This plate takes 20 W from a network chip and spreads it into soldered fins. Coordinates are in mm from the chip's centre, x towards the card's rear.

- Below: a 22 mm square thermal pad on the chip. A flat heat pipe, 8.3 wide, is soldered along y = -20.55 from x = -89.5 to 10.5.
- Above, a long fin stack: x -111.9 to 13.2, y -26.4 to -14.7.
- Above, a main fin stack: x -22.5 to 36.7, y -14.4 to 25.5. Its rear end steps in to x = 26.5 above y = 16.4, and to 21.2 above y = 22.5.
- Two screws with 3.2 mm shanks pass at (-23.2, -9.5) and (23.2, 9.5). Springs of 5 mm outside diameter press on the plate there, in gaps left by the fins, 23 N each. The plate must slide freely on the shanks.
- At most 1.8 mm of height is left between pad and fins.

Make 200,000 a year.

Spreading heat from a 22 mm pad in 1.8 mm of height calls for copper. At 1.5 mm it conducts along its plane as well as about 2.6 mm of aluminium, which wouldn't fit.

The outline follows the two fin stacks, which makes an L of 148.8 x 51.9 mm. It is blanked flat from plate with 1.2 mm corner radii, tumbled, and plated with 4 µm of nickel, which keeps the copper from tarnishing and takes solder. There are no bends or pockets. The long arm relies on the heat pipe beneath it to carry heat towards its far end.

The first screw lies at the main stack's front edge, so a small tab runs out to x = -27.5 to give its spring a seat. Both holes are 3.6 mm, 0.2 mm clear of the shank all round, so the springs alone set the load. The tab leaves 2.5 mm of metal beside its hole, more than the 1.5 thicknesses that clean blanking wants.

The part in CadQuery (millimetres):

```python
"""Sink base. The constants are in the card's own coordinates; the finished solid has its origin at the chip's centre, on the plate's underside."""

import cadquery as cq

SINK_SCREWS = [(93.3, 31.2), (139.7, 50.2)]
CHIP_AT = tuple((a + b) / 2 for a, b in zip(*SINK_SCREWS))
BASE_T = 1.5
BASE_TAB = (89, 36.3)
FIN_T = 0.3
BLOCK_Y = 66.2
BLOCK_PITCH = 3.05
BLOCK_X = 94
SHORT_END = 137.7
MIDDLE_END = 143
BLOCK_END = 153.2
LEG_Y = 26
LEG_PITCH = 2.85
LEG_ROWS = 4
LEG_X = (4.6, 129.7)
SHANK_D = 3.2
SCREWS_FROM_CHIP = [(x - CHIP_AT[0], y - CHIP_AT[1]) for x, y in SINK_SCREWS]


def row(k):
    """The y of the k-th fin of the main stack, in the card's coordinates, counting from the side where y is highest."""
    return BLOCK_Y - (k - 1) * BLOCK_PITCH


LEG_EDGE = LEG_Y - LEG_ROWS * LEG_PITCH - FIN_T

front, rear = BLOCK_X - 0.5, BLOCK_END + 0.2
outline = [
    (LEG_X[0], LEG_EDGE), (LEG_X[1], LEG_EDGE), (LEG_X[1], LEG_Y), (rear, LEG_Y),
    (rear, row(4)), (MIDDLE_END, row(4)), (MIDDLE_END, row(2)), (SHORT_END, row(2)),
    (SHORT_END, BLOCK_Y), (front, BLOCK_Y), (front, BASE_TAB[1]), BASE_TAB,
    (BASE_TAB[0], LEG_Y), (LEG_X[0], LEG_Y),
]

base = (
    cq.Workplane("XY", origin=(-CHIP_AT[0], -CHIP_AT[1], 0))
    .polyline(outline)
    .close()
    .extrude(BASE_T)
    .edges("|Z")
    .fillet(1.2)
    .faces(">Z")
    .workplane(origin=(0, 0, 0))
    .pushPoints(SCREWS_FROM_CHIP)
    .hole(SHANK_D + 0.4)
)

result = base
```
